- Job: the steel body of a van's suspension ball joint. It is pressed into the control arm and holds a 35 mm ball in a plastic seat.
- Datum: ball centre, positive toward the stud.
- Arm: bore 45.7 H8, eye 68 mm across, face at +2. The joint may reach to -26.
- Seat: 38 mm outside, spherical ahead of centre to 33° past the equator. It enters from the rear with its fingers 38.4 mm across.
- Rear cover: 41 mm disc, 3 mm thick, front face at -18; to be held for good and sealed.
- Stud: its neck widens at 18° a side, through 9.7 mm radius at +20.3. It must stop against the housing at 22° of tilt. A 23.5 mm shoulder passes through at assembly.
- Rubber boot: rim bore 44 mm, 7.1 mm long, from +6, under a wire ring of 47.5 mm bore.
- Loads: 5 kN along the stud either way, 6 kN across; 25 kN pull-out.
- Wet, salty; 100,000 a year.

The pull-out load should meet solid steel, so the ball enters from the rear and the mouth narrows to 30 mm, 5 mm less than the ball. The mouth then flares at 40°, which is 22° of tilt plus the neck's 18°, so the neck lands along a line.

C10C suits this: it cold forges as a cup, and stays soft enough to roll a 1.8 mm lip 2 mm inward over the cover. At 5 kN the lip bends at 6 × (5,000/130) × 2/1.8² = 142 MPa. Bore, socket and cover shoulder are turned, with a 38.8 mm lead-in to gather the seat's fingers.

Outside, 112 straight teeth, 46 mm over their crests, bite into the arm. A 56.5 mm flange sets the depth, and a relief under it lets it seat flat. The boot's groove is 45 mm across, 1 mm over the rim's bore, behind a 48.5 mm bead that the ring can't slip over. Phosphate and oil protect the surface.

The model, in CadQuery:

```python
"""Housing."""

import math
import cadquery as cq

BALL_D = 35
NECK_D, NECK_FILLET, NECK_ANGLE = 17.5, 3, 18  # from its waist the neck grows as a cone to a shoulder and a plain land
TILT = 22  # degrees each way, until the neck meets the housing's mouth
SEAT_WALL = 1.5
COVER_D, COVER_T, COVER_PLAY, COVER_TOP = 41, 3, 0.3, -18
KNURL_D, TEETH, TOOTH_DEPTH, TOOTH_LAND, LEAD_IN = 46, 112, 0.5, 0.3, 30  # presses into the arm's 45.7 H8 bore
FLANGE_D, FLANGE_Z, FLANGE_T, EDGE = 56.5, 2, 4, 0.4
RELIEF_D, RELIEF_W = 44.8, 2  # lets the flange seat flat on the arm
GROOVE_D, GROOVE_W = 45, 7.1  # takes the boot's rim
BEAD_D, BEAD_EDGE = 48.5, 0.6  # square behind and larger than the large ring's bore, so that the rim can't pull off
THROAT_D, MOUTH_Z = 30, 14.5
ENTRY_D = 38.8  # a lead-in gathers the seat's open fingers into the bore
LIP_T, LIP_REACH = 1.8, 2  # rolled tight over the cover, which seals the rear


def tan(degrees):
    return math.tan(math.radians(degrees))


def polar(radius, degrees):
    return radius * math.cos(math.radians(degrees)), radius * math.sin(math.radians(degrees))


def corners(body, *points):
    """The round edges of a turned body at these (radius, height) points."""
    return body.edges("%CIRCLE").filter(
        lambda edge: any(math.hypot(edge.radius() - r, edge.Center().z - z) < 0.01 for r, z in points)
    )


BALL_R = BALL_D / 2
BORE_R = BALL_R + SEAT_WALL
FLANGE_TOP = FLANGE_Z + FLANGE_T
GROOVE_TOP = FLANGE_TOP + GROOVE_W
SOCKET_END = (THROAT_D / 2, math.sqrt(BORE_R**2 - (THROAT_D / 2) ** 2))
ENTRY_Z = COVER_TOP + (ENTRY_D / 2 - BORE_R) / tan(LEAD_IN)
COVER_Z = COVER_TOP - COVER_T
RECESS_R = (COVER_D + COVER_PLAY) / 2
LIP_R = RECESS_R + LIP_T
REAR_Z = COVER_Z - LIP_T
KNURL_Z = COVER_Z + (KNURL_D / 2 - LIP_R) / tan(LEAD_IN)
RELIEF_Z = FLANGE_Z - RELIEF_W
RELIEF_FLOOR = RELIEF_Z + (KNURL_D - RELIEF_D) / 2 / tan(LEAD_IN)
BLEND = math.degrees(math.acos((NECK_D / 2 + NECK_FILLET) / (BALL_R + NECK_FILLET)))
NECK_OFFSET = polar(BALL_R + NECK_FILLET, BLEND + NECK_ANGLE)[0] - NECK_FILLET
FLARE = TILT + NECK_ANGLE
MOUTH_R = NECK_OFFSET / math.cos(math.radians(FLARE)) + MOUTH_Z * tan(FLARE)
FLARE_Z = MOUTH_Z - (MOUTH_R - THROAT_D / 2) / tan(FLARE)

bead = [(BEAD_D / 2, MOUTH_Z), (BEAD_D / 2, GROOVE_TOP)]
groove = [(GROOVE_D / 2, GROOVE_TOP), (GROOVE_D / 2, FLANGE_TOP)]
flange = [(FLANGE_D / 2, FLANGE_TOP), (FLANGE_D / 2, FLANGE_Z)]
socket_angle = math.degrees(math.acos(THROAT_D / 2 / BORE_R))
lip_x, lip_z = polar(LIP_T, -45)
housing = (
    cq.Workplane("XZ")
    # Socket, throat, mouth, bead, boot groove, flange and barrel
    .moveTo(BORE_R, 0)
    .threePointArc(polar(BORE_R, socket_angle / 2), SOCKET_END)
    .polyline([(THROAT_D / 2, FLARE_Z), (MOUTH_R, MOUTH_Z), *bead, *groove, *flange,
               (RELIEF_D / 2, FLANGE_Z), (RELIEF_D / 2, RELIEF_FLOOR), (KNURL_D / 2, RELIEF_Z),
               (KNURL_D / 2, KNURL_Z), (LIP_R, COVER_Z)], includeCurrent=True)
    # Rolled lip, the cover's recess, lead-in and bore
    .threePointArc((RECESS_R + lip_x, COVER_Z + lip_z), (RECESS_R, REAR_Z))
    .polyline([(RECESS_R - LIP_REACH, REAR_Z), (RECESS_R - LIP_REACH, COVER_Z), (RECESS_R, COVER_Z),
               (RECESS_R, COVER_TOP), (ENTRY_D / 2, COVER_TOP), (BORE_R, ENTRY_Z)], includeCurrent=True)
    .close()
    .revolve(360, (0, 0, 0), (0, 1, 0))
)
housing = corners(housing, *flange).chamfer(EDGE)
housing = corners(housing, *bead).fillet(BEAD_EDGE)
housing = corners(housing, *groove, (RELIEF_D / 2, FLANGE_Z)).fillet(EDGE)

# Straight knurl
half_gap = (math.pi * KNURL_D / TEETH - TOOTH_LAND) / 2
gap = (
    cq.Workplane("XY", origin=(0, 0, RELIEF_FLOOR))
    .polyline([(-TOOTH_DEPTH, 0), (0, -half_gap), (0, half_gap)])
    .close()
    .extrude(REAR_Z - RELIEF_FLOOR)
    .val()
)
gaps = cq.Workplane("XY").polarArray(KNURL_D / 2, 0, 360, TEETH).eachpoint(lambda loc: gap.moved(loc))

result = housing.cut(gaps)
```
